A robot gripper's body is split along its middle plane into two equal halves, which enclose the drive and carry the finger links.

Sizes are in mm from the tool flange, the tool's axis and the split plane.

- A coupling plate, 104 × 60 × 12, sits on the flange. Its M5 threads are 38 to each side, at height 6.
- A servo, 88 × 52, lies between heights 12 and 37. M5 threads in its short ends are at height 24, 21 from the split.
- Links, 30 thick and 13 wide, turn on 6 mm pins, 60 long and centred on the split, at (±44, 53) and (±18, 95). They swing from 6° inward to 70° outward. A pin carries up to 1.5 kN.
- A yoke, 30 thick, travels 31.5 along the axis until its front face is at 86.7, where the body stops it. On each side a bronze shoe, 8 wide and 28 long, guides it and reaches 20 from the split and 10 ahead of the yoke's front face.
- 200 halves a year.

Pins, guide and stop have to agree in position, so each half is milled from one aluminium block, with pockets, groove and pin holes cut from the split face in one set-up. At 200 a year a casting would still need all those cuts.

The half is 34 mm thick. The servo's pocket leaves 7.9 mm of wall. Above it, a chamber 15.2 mm deep gives links and yoke 0.2 mm of play and is open at the sides for the links' swing. The wall beside it is 18.8 mm thick. With a pin held for 14.8 mm in each half, 750 N gives 750 / (6 × 14.8) = 8.4 MPa.

A nose 17 mm wide, split by the shoe's groove, stands between the inner links and stops the yoke. The shoe's groove has 0.04 mm of play a side; hard anodising gives the bronze a hard face to run on.

The model, in CadQuery:

```python
"""Gripper half."""

import math
import cadquery as cq


def sin(degrees):
    return math.sin(math.radians(degrees))


def grid(xs, ys):
    return [(x, y) for y in ys for x in xs]


def both(v):
    return (-v, v)


CLEAR = {3: 3.4, 4: 4.5, 5: 5.5, 6: 6.6, 8: 9}
PRESSED = 0.02
PALM_X, PALM_Y, PALM_L, COUPLING_T, COUPLING_Y, COUPLING_SCREWS = 52, 34, 104, 12, 30, both(38)
OUTER_PIVOT = (44, 53)
INNER_PIVOT = (18, 95)
LINK_H = 30
PIN_D = 6
LINK_W = 13
PIN_SEAT = PIN_D - PRESSED
OPEN = 70
SHUT = -6
CRANK_R = 28
CRANK_LAG = 8
YOKE_T = 18
PLAY = 0.2
STROKE = round(CRANK_R * (sin(OPEN - CRANK_LAG) - sin(SHUT - CRANK_LAG)), 1)
YOKE_Z = OUTER_PIVOT[1] + CRANK_R * sin(OPEN - CRANK_LAG)
SERVO_Z = YOKE_Z - STROKE - YOKE_T / 2
SERVO = (88, 52)
NOSE_Z = YOKE_Z + YOKE_T / 2
SHOE_W = 8
SHOE_H = 8
SHOE_L = 28
SHOE_SEAT = 3
SHOE_PLAY = 0.04
SHOE_Y = LINK_H / 2 - SHOE_SEAT
SERVO_SCREW = (21, 24)
TOP_VIEW = "XZ"  # sketches in x and z
PALM_PINS = [(side * x, z) for x, z in (OUTER_PIVOT, INNER_PIVOT) for side in both(1)]


def prism(points, depth):
    """A prism from y = 0 to depth through corners (x, z); a third number rounds that corner."""
    body = cq.Workplane(TOP_VIEW).polyline([p[:2] for p in points]).close().extrude(-depth)
    for x, z, r in (p for p in points if len(p) > 2):
        body = body.edges(cq.selectors.NearestToPointSelector((x, depth / 2, z))).fillet(r)
    return body


def block(x, y, z):
    """A box between the limits x, y and z."""
    return cq.Workplane(origin=(x[0], y[0], z[0])).box(x[1] - x[0], y[1] - y[0], z[1] - z[0], centered=False)


def pins(points, d):
    """Cutters for holes right through the palm along y."""
    return cq.Workplane(TOP_VIEW).pushPoints(points).circle(d / 2).extrude(-PALM_Y)


def make_palm():
    """One of the two equal halves of the gripper's body. A shoe of the yoke runs in its hard-anodised, greased groove."""
    nose, (x, y) = INNER_PIVOT[0] - LINK_W / 2 - 3, [v / 2 + 0.1 for v in SERVO]
    groove, end = SHOE_W / 2 + SHOE_PLAY, NOSE_Z - YOKE_T + SHOE_L + 4
    chamber = [(-60, SERVO_Z), (60, SERVO_Z), (60, 110), (nose, 110), (nose, NOSE_Z, 2), (-nose, NOSE_Z, 2), (-nose, 110), (-60, 110)]
    return (
        prism([(-PALM_X, 0.5), (PALM_X, 0.5), (PALM_X, 72, 10), (27, PALM_L, 8), (-27, PALM_L, 8), (-PALM_X, 72, 10)], PALM_Y)
        .cut(block(both(PALM_X), (0, COUPLING_Y), (0, COUPLING_T)))
        .cut(prism([(-x, 0), (x, 0), (x, SERVO_Z, 5.5), (-x, SERVO_Z, 5.5)], y))
        .cut(prism(chamber, LINK_H / 2 + PLAY))
        .cut(block(both(x), (0, LINK_H / 2 + PLAY), (SERVO_Z - 6, SERVO_Z)))
        .cut(prism([(-groove, SERVO_Z), (groove, SERVO_Z), (groove, end, 3.5), (-groove, end, 3.5)], SHOE_Y + SHOE_H + 0.1))
        .cut(cq.Workplane("YZ").moveTo(*SERVO_SCREW).circle(CLEAR[5] / 2).extrude(PALM_X, both=True))
        .cut(pins(PALM_PINS, PIN_SEAT))
        .cut(pins(grid(COUPLING_SCREWS, (COUPLING_T / 2,)), CLEAR[5]))
    )


result = make_palm()
```
